A leg exoskeleton changes length by a flat steel or aluminium bar, 40 × 10 mm, that slides in a sleeve under a joint's drive housing. Measure from the joint's axis along the limb, and down from the housing's flat underside, which is 86 mm wide. The bar's top runs 3 mm down.

The housing has M4 threads at 61, 69, 101 and 109, each 39 mm either side of centre. Joint parts fill the first 55 mm, and a cover's floor lies 20 mm down. A 6 mm pin at 222 must stand in the bar's slot to limit travel. An M6 clamping knob enters from either edge, 8 mm down, at 166 on hips and 116 on ankles. Cover screws, M4, come from below 24 mm off centre, at 62 and 150 on hips and 62 and 104 on ankles. Side loads reach 300 N m at the mouth, with at least 69 mm of bar inside. Quantity: 240 a year.

A straight, closed slot this long is awkward to mill but comes naturally from a die, so the section is a 6082-T6 extrusion, cut to length and drilled in a jig.

It runs from 56 to 230 mm, just clear of the joint parts and just past the limit pin. The slot is 40.3 × 10.3 mm, which leaves the bar 0.3 mm of play for sliding; the knob takes that up across the width.

- A flange 86 mm wide and 4.5 mm thick matches the housing and takes its eight screws.
- The body is 56 mm wide and 16 mm deep, 4 mm clear of the cover's floor.
- Side walls of 7.85 mm hold the knob's thread and the cover screws. The walls above and below the bar are 2.85 mm.

Knob threads on both edges and all the cover threads are in every piece, so one sleeve suits hips and ankles, left and right. The pin's hole is reamed for a press fit. Hard anodising, 30 µm, resists the bar's rubbing. The pin's hole and the threads are plugged for it, as the layer would close the hole by 0.03 mm.

A hip sets the alloy. The side load grows to about 330 N m at the cover threads at 150 mm, where they leave a section modulus of 1,690 mm³: that makes 195 MPa. 6063-T6 is easier to extrude but yields at 170 MPa, 25 too low. 6082-T6 yields at 250 MPa, 1.28 times the stress.

The model, in CadQuery:

```python
"""Long sleeve, extruded in 6082-T6: 6063-T6 would yield at a hip's cover threads."""

import cadquery as cq


def grid(a, b, centre=(0, 0)):
    """Holes a by b apart; a pair if one of the two is 0."""
    return sorted({(centre[0] + i * a / 2, centre[1] + j * b / 2) for i in (-1, 1) for j in (-1, 1)})


CLEARANCE = {2.5: 2.9, 3: 3.4, 4: 4.5, 5: 5.5, 6: 6.6, 8: 9, 10: 11}
PRESS_HOLE = {5: 4.97, 6: 5.97, 8: 7.97, 10: 9.96}
HOUSING_W = 86
DOWEL_D = 6
BAR_W = 40
BAR_Z = (-13, -3)
SLEEVE_W, SLEEVE_H, SLEEVE_FLANGE, SLEEVE_PLAY = 56, 16, 4.5, 0.3
LONG_SLEEVE = (56, 230)
LONG_PIN_X = 222
SLEEVE_HOLES = grid(48, 78, (85, 0)) + grid(32, 78, (85, 0))
COVER_SCREW_Y = 24
KNOB_X = {"hip": 166, "ankle": 116}
COVER_FIXINGS = {"hip": (62, 150), "ankle": (62, 104)}


def sleeve_profile():
    """The extrusion's outline and its hole, in y and z."""
    side = [(HOUSING_W / 2, 0), (HOUSING_W / 2, -SLEEVE_FLANGE), (SLEEVE_W / 2, -SLEEVE_FLANGE), (SLEEVE_W / 2, -SLEEVE_H)]
    half, low, high = (BAR_W + SLEEVE_PLAY) / 2, BAR_Z[0] - SLEEVE_PLAY / 2, BAR_Z[1] + SLEEVE_PLAY / 2
    return [(-y, z) for y, z in side] + side[::-1], [(-half, low), (half, low), (half, high), (-half, high)]


span = LONG_SLEEVE
pin = LONG_PIN_X
clamps = list(KNOB_X.values())
fixings = sorted({*COVER_FIXINGS["hip"], *COVER_FIXINGS["ankle"]})

outer, hole = sleeve_profile()
part = (
    cq.Workplane("YZ")
    .workplane(offset=span[0])
    .polyline(outer).close()
    .polyline(hole).close()
    .extrude(span[1] - span[0])
)

top = cq.Workplane("XY")
part = part.cut(top.pushPoints(SLEEVE_HOLES).circle(CLEARANCE[4] / 2).extrude(-SLEEVE_FLANGE))
part = part.cut(top.center(pin, 0).circle(PRESS_HOLE[DOWEL_D] / 2).extrude(-SLEEVE_H))

# Threads at their major diameter
for side in (-1, 1):
    cover_screws = (
        cq.Workplane("XY")
        .pushPoints([(x, side * COVER_SCREW_Y) for x in fixings])
        .circle(4 / 2)
        .extrude(-SLEEVE_H)
    )
    clamp_screws = (
        cq.Workplane("XZ", origin=(0, side * SLEEVE_W / 2, 0))
        .pushPoints([(x, -SLEEVE_H / 2) for x in clamps])
        .circle(6 / 2)
        .extrude(side * 9)
    )
    part = part.cut(cover_screws).cut(clamp_screws)

result = part
```
